Two supports hold up the sloping part of a robot's plastic cover, one on each side. Each stands on a flat pad of the frame. On its axis, the cover's underside is 197.3 mm above the pad and rises towards the rear at 7°. An M5 screw comes up through the frame, and another comes down through the cover, both vertical. A person may lean on the cover with 500 N. A cable bundle 8 mm thick is strapped to the support's outboard side. At 400 robots a year, 800 are needed.

The part is a spacer with a thread at each end, so I saw it from bar and spend nothing on a tool. Hexagon bar in 6061-T6, 13 mm across flats, can be held with a spanner while the screws are tightened. One flat faces outboard and gives the cable bundle a steady seat.

The foot is square. The top is sawn at 7°, so the cover lies on the whole face and not on one edge. The length on the axis is 197.3 mm.

Both M5 threads are 14 mm deep and run along the bar, the upper one too, since its screw is vertical. Around a thread about 126 mm² of metal remain, so 500 N gives 4 MPa. The 13 mm size comes from the wall round the threads and the seat under the cover, not from strength.

The model, in OpenSCAD:

```openscad
// Rear post.

$fn = 96;

WALL = 3;
FRONT_DECK = 211;
REAR_DECK = 236;
RAMP = [-85, 120];
SIDE_POST = [106, 258];
POST_AF = 13;
PAD_Z = 34;
PITCH = 0.8;  // M5

function deck_z(x) =
    FRONT_DECK + (REAR_DECK - FRONT_DECK) * min(max((x - RAMP[0]) / (RAMP[1] - RAMP[0]), 0), 1);

RAMP_ANGLE = atan2(REAR_DECK - FRONT_DECK, RAMP[1] - RAMP[0]);

length = deck_z(SIDE_POST[0]) - WALL - PAD_Z;
mitre = RAMP_ANGLE;

// Blind tapped hole, going up from the origin
module tapped_hole(d, depth) {
    translate([0, 0, -1])
        cylinder(d = d, h = depth + 1);
    cylinder(d = d - PITCH, h = depth + 2 * PITCH);
}

module post_holes(length) {
    tapped_hole(5, 14);
    translate([0, 0, length])
        mirror([0, 0, 1])
            tapped_hole(5, 14);
}

difference() {
    cylinder(r = POST_AF / 2 / cos(30), h = length + 5, $fn = 6);

    // mitred top
    translate([0, 0, length])
        rotate([0, -mitre, 0])
            translate([-POST_AF, -POST_AF, 0])
                cube([2 * POST_AF, 2 * POST_AF, POST_AF]);

    post_holes(length);
}
```
